- Holds an adjuster's control disc still while the brake lever swings 38 degrees under it.
- Datum: camshaft axis at the arm's underside; x along the arm.
- Disc collar: 50.8 mm, with five keyways 4.9 mm wide at the mouth and 1 mm deep, their corners rounded by 1.6 mm, at 60, 120, 180, 240 and 300 degrees; swaged over the arm afterwards. Only one position may fit.
- Fixed M8 stud at (65.3, 11), varying 5 mm either way round the axis; its seat is 29 mm below the datum.
- Cover 0.8 mm below, with beads 0.6 mm high that pass under the tail, and an O-ring 58 x 2 to be squeezed about 20%.
- A cover screw at (39.3, 0) must be reached from above.
- The cover bears a mark, at -82 degrees when the lever is at rest; the arm needs one in line with it.
- The lever's corner sweeps a radius of 50.4 mm below the arm.
- Up to 0.7 kN at the stud, round the axis.
- Stones, salt water; 100,000 a year.

The stud sits 29 mm lower than the collar, so this is a cranked pressing: 3 mm C45, blanked and bent while soft, then hardened and tempered because the offset load twists it, and zinc plated.

The crank stands at x 51.5, just outside the lever's sweep. Its inner bend radius is 3 mm, one thickness. The slot, 26 x 10.5 mm, lies almost square to the radius and lets the stud sit 9 mm either way.

Five teeth in the ring enter the keyways. The gap at 0 degrees allows one position only. Over the O-ring the ring is beaded up by 0.8 mm, which makes the seal's gap 1.6 mm for a 2 mm cord.

A 10.5 mm hole gives access to the screw. It takes much of the 25 mm tail, so two ribs, 1 mm high, flank it. The strength in twist remains to be tested, and with it whether the twisted tail rubs on the cover's beads, which pass only 0.2 mm below it.

The part in CadQuery (millimetres):

```python
"""Control arm."""

import cadquery as cq

SCREW_R, TAIL = 39.3, 242.5  # screw circle; the arm's direction at rest, measured on the housing
ARM_GAP = 0.8
CONTROL_T = 3
COLLAR_SEAT = 51
KEYS = (60, 120, 180, 240, 300)
KEY_W = 5  # reached only outside the opening: a tooth is 4.7 mm wide at its root
KEY_DEEP = 1
KEY_CORNER = 1.5
TICK_ANGLE = 160.5  # the cover's mark, measured on the housing too
RING_D, SEAL_R, TAIL_W, CRANK_X, CRANK_R, DROP = 67, 30, 25, 51.5, 3, 29
FOOT = [(47, -TAIL_W / 2, 20), (80, -5.5, 14), (72.5, 30, 9.5), (56, 26.5, 6.5), (56.5, 16.5, 0), (46, TAIL_W / 2, 15)]  # corners and radii
SLOT_AT, SLOT_L, SLOT_W, SLOT_TURN, ACCESS_D = (65.3, 11), 26, 10.5, 102, 10.5  # for an M8 anchor stud and its washer


def turned(profile):
    """Revolves a list of (radius, height) about the z axis."""
    return cq.Workplane("XZ").polyline(profile).close().revolve(360, (0, 0), (0, 1))


def rounded(corners):
    """A polygon from rows of (x, y, corner radius)."""
    points = [corner[:2] for corner in corners]
    outline = cq.Sketch().polygon(points + points[:1])
    for x, y, radius in corners:
        if radius:
            outline.reset().vertices(cq.selectors.NearestToPointSelector((x, y, 0))).fillet(radius)
    return outline.reset()


def through():
    """A workplane below the whole arm."""
    return cq.Workplane("XY", origin=(0, 0, -DROP - 5))


THROUGH = 2 * (DROP + 5)


def keyed():
    """The opening that collar and control arm share."""
    keys = (
        through()
        .polarArray(COLLAR_SEAT / 2 - KEY_DEEP + KEY_CORNER, KEYS[0], KEYS[-1] - KEYS[0], len(KEYS))
        .slot2D(KEY_W, 2 * KEY_CORNER, 90)
        .extrude(THROUGH)
    )
    return through().circle(COLLAR_SEAT / 2).extrude(THROUGH).cut(keys)


def tick(start, end, angle, height):
    return (
        cq.Workplane("XY")
        .box(end - start, 0.6, 0.4)
        .translate(((start + end) / 2, 0, height))
        .rotate((0, 0, 0), (0, 0, 1), angle)
    )


RING_TICK = (28.5, 31.5)


def under_control_arm(height):
    """What lies under the control arm's skin: the crank, the bead over the seal and two ribs."""
    wall = CRANK_X + height
    crank = (
        cq.Workplane("XZ", origin=(0, 45, 0))
        .placeSketch(rounded([(-45, -DROP - 10, 0), (90, -DROP - 10, 0), (90, height - DROP, 0), (wall, height - DROP, CRANK_R + CONTROL_T - height), (wall, height, CRANK_R + height), (-45, height, 0)]))
        .extrude(90)
    )
    crest = 0.7 + height / 3
    bead = turned([(SEAL_R - crest - 1, height), (SEAL_R + crest + 1, height), (SEAL_R + crest, height + ARM_GAP), (SEAL_R - crest, height + ARM_GAP)])
    rib_w = 3.5 + height / 2
    ribs = (
        cq.Workplane("XY", origin=(0, 0, height))
        .pushPoints([(42, -8.6), (42, 8.6)])
        .slot2D(7.5 + rib_w, rib_w)
        .extrude(1, taper=50)
    )
    return crank.union(bead).union(ribs)


def control_outline():
    tail = through().placeSketch(rounded([(0, -TAIL_W / 2, 0), *FOOT, (0, TAIL_W / 2, 0)])).extrude(THROUGH)
    ring = through().circle(RING_D / 2).extrude(THROUGH)
    # the two corners where the tail leaves the ring
    corner_x = ((RING_D / 2) ** 2 - (TAIL_W / 2) ** 2) ** 0.5
    corners = cq.selectors.BoxSelector((corner_x - 1, -TAIL_W / 2 - 1, -DROP), (corner_x + 1, TAIL_W / 2 + 1, DROP))
    return ring.union(tail).edges("|Z").edges(corners).fillet(17)


arm = (
    control_outline()
    .intersect(under_control_arm(CONTROL_T))
    .cut(under_control_arm(0))
    .cut(keyed())
    .cut(through().center(SCREW_R, 0).circle(ACCESS_D / 2).extrude(THROUGH))
    .cut(through().center(*SLOT_AT).slot2D(SLOT_L, SLOT_W, SLOT_TURN).extrude(THROUGH))
    .cut(tick(*RING_TICK, TICK_ANGLE - TAIL, CONTROL_T + ARM_GAP))
)

result = arm
```
